This part hangs a complete track unit on the side wall of a mower's frame.

- Datum: the wall's outer face, the hanger's middle, and the ground.
- Wall: top at 276 mm. M8 threads in its top at ±88 mm, 13 mm in from the face; M8 threads in its side at ±60 mm, height 187 mm.
- Track beam: its inner face stands 50.6 mm out from the wall, with M6 studs pointing inward at ±85 mm, heights 80 and 138 mm. Its top flange reaches back to 30 mm from the wall, at heights 165 to 168 mm.
- The track's upper run passes 46 mm out from the wall, above 200 mm height.
- Free length: 111 mm each way from the middle.
- Worst load, in a turn: 392 N upward, 116 mm out from the wall, with 330 N sideways at the ground.
- Mud, water and vibration; 600 a year.

The load tips the hanger with 107 N m, so it should grip the wall high and low. One S355 blank of 3.04 mm is laser-cut and folded into everything: a web against the wall, a lip over its top, two side ribs, and two feet for the beam.

The ribs do the work. At the lower wall bolts a flat plate 212 mm wide would see about 330 MPa; with ribs 26 mm deep it is about 90 MPa. The web between bolt and rib is worse off. The tipping load and the sideways load pull each lower bolt with (107 / 0.089 + 330) / 2, about 770 N, and from its washer to the rib are 35 mm. That bends the web crosswise, a strip 56 mm high between its lower edge and the window, to about 310 MPa, reckoned without the ribs' hold on its ends. S355 yields at 355 MPa, so it holds, but this is the weakest spot. Lower down the ribs widen to 50.6 mm to reach the beam. They narrow above 159 mm height, which leaves 4 mm to the beam's top flange and 20 mm to the track's upper run.

The feet are 32 mm wide and 93 mm high, with two stud holes each. A window of 172 by 45 mm saves nearly 0.2 kg, and the stress beside it stays near 90 MPa. The holes in the lip are drilled after folding, so the tolerance of the bend doesn't move them off the wall's threads.

The model, in CadQuery:

```python
"""Hanger."""

import cadquery as cq

T_PLATE = 3.04
T_BEAM = 3.42
CLEAR = {3: 3.4, 4: 4.5, 5: 5.5, 6: 6.6, 8: 9, 10: 11}  # clearance holes
SIDES = (-1, 1)
FRAME_X = 294
FRAME_TOP = 276
FLANGE_BOLT_IN = 13  # holes in the top flange, from the wall's outer face
BEAM_X = 348
BEAM_IN = BEAM_X - T_BEAM
HANGER_HALF = 106
HANGER_RIB = 26
HANGER_LIP = 26
HANGER_TOP_BOLT, WINDOW_HALF, WINDOW_LOW, WINDOW_TOP = 88, 86, 204, 249
HANGER_LOW_BOLT, HANGER_LOW_Z, HANGER_WEB_LOW = 60, 187, 148
HANGER_FOOT_LOW, HANGER_FOOT_TOP, HANGER_TAB = 66, 159, 32
BEAM_BOLT_Y, BEAM_BOLT_Z, BEAM_STUD_D = 85, (80, 138), 6  # flush studs in the beam


def make_hanger_blank():
    """Hooks over a side wall: x along the wall, y inward from its outer face."""
    t, reach = T_PLATE, BEAM_IN - FRAME_X
    knee, rib_top = 2 * t, FRAME_TOP - 2 * t
    height = rib_top - HANGER_FOOT_LOW

    # web, ribs and feet: a folded channel, open between the feet
    gap = (
        cq.Workplane("XY", origin=(0, -reach, HANGER_FOOT_LOW))
        .rect(2 * (HANGER_HALF - HANGER_TAB), 4 * t)
        .extrude(height)
    )
    channel = (
        cq.Workplane("XY", origin=(0, -reach / 2, HANGER_FOOT_LOW))
        .rect(2 * HANGER_HALF, reach)
        .extrude(height)
        .edges("|Z")
        .fillet(2 * t)
        .faces("|Z")
        .shell(-t)
        .cut(gap)
    )

    side_view = (
        cq.Workplane("YZ", origin=(-HANGER_HALF, 0, 0))
        .polyline([
            (0, HANGER_WEB_LOW), (0, rib_top), (-HANGER_RIB, rib_top), (-HANGER_RIB, HANGER_FOOT_TOP),
            (-reach, HANGER_FOOT_TOP), (-reach, HANGER_FOOT_LOW),
            (-HANGER_RIB, HANGER_FOOT_LOW), (-knee - t, HANGER_WEB_LOW),
        ])
        .close()
        .extrude(2 * HANGER_HALF)
    )
    side_view = (
        side_view.edges("|X")
        .edges(cq.selectors.NearestToPointSelector((0, -HANGER_RIB, rib_top)))
        .fillet(14)
    )
    side_view = (
        side_view.edges("|X")
        .edges(cq.selectors.NearestToPointSelector((0, -HANGER_RIB, HANGER_FOOT_TOP)))
        .fillet(4)
    )

    # lip over the top of the wall
    lip_half = HANGER_HALF - knee - 1.5
    lip = (
        cq.Workplane("YZ", origin=(-lip_half, 0, 0))
        .moveTo(0, rib_top)
        .lineTo(0, FRAME_TOP - t)
        .tangentArcPoint((t, FRAME_TOP), relative=False)
        .lineTo(HANGER_LIP, FRAME_TOP)
        .lineTo(HANGER_LIP, FRAME_TOP + t)
        .lineTo(t, FRAME_TOP + t)
        .tangentArcPoint((-t, FRAME_TOP - t), relative=False)
        .lineTo(-t, rib_top)
        .close()
        .extrude(2 * lip_half)
    )

    window = (
        cq.Workplane("XZ")
        .center(0, (WINDOW_LOW + WINDOW_TOP) / 2)
        .rect(2 * WINDOW_HALF, WINDOW_TOP - WINDOW_LOW)
        .extrude(t)
        .edges("|Y")
        .fillet(3)
    )
    low_holes = (
        cq.Workplane("XZ")
        .pushPoints([(k * HANGER_LOW_BOLT, HANGER_LOW_Z) for k in SIDES])
        .circle(CLEAR[8] / 2)
        .extrude(t)
    )
    beam_holes = (
        cq.Workplane("XZ", origin=(0, -reach, 0))
        .pushPoints([(k * BEAM_BOLT_Y, z) for k in SIDES for z in BEAM_BOLT_Z])
        .circle(CLEAR[BEAM_STUD_D] / 2)
        .extrude(-t)
    )
    return channel.intersect(side_view).union(lip).cut(window).cut(low_holes).cut(beam_holes)


top_holes = (
    cq.Workplane("XY", origin=(0, 0, FRAME_TOP))
    .pushPoints([(k * HANGER_TOP_BOLT, FLANGE_BOLT_IN) for k in SIDES])
    .circle(CLEAR[8] / 2)
    .extrude(T_PLATE)
)

result = make_hanger_blank().cut(top_holes)
```
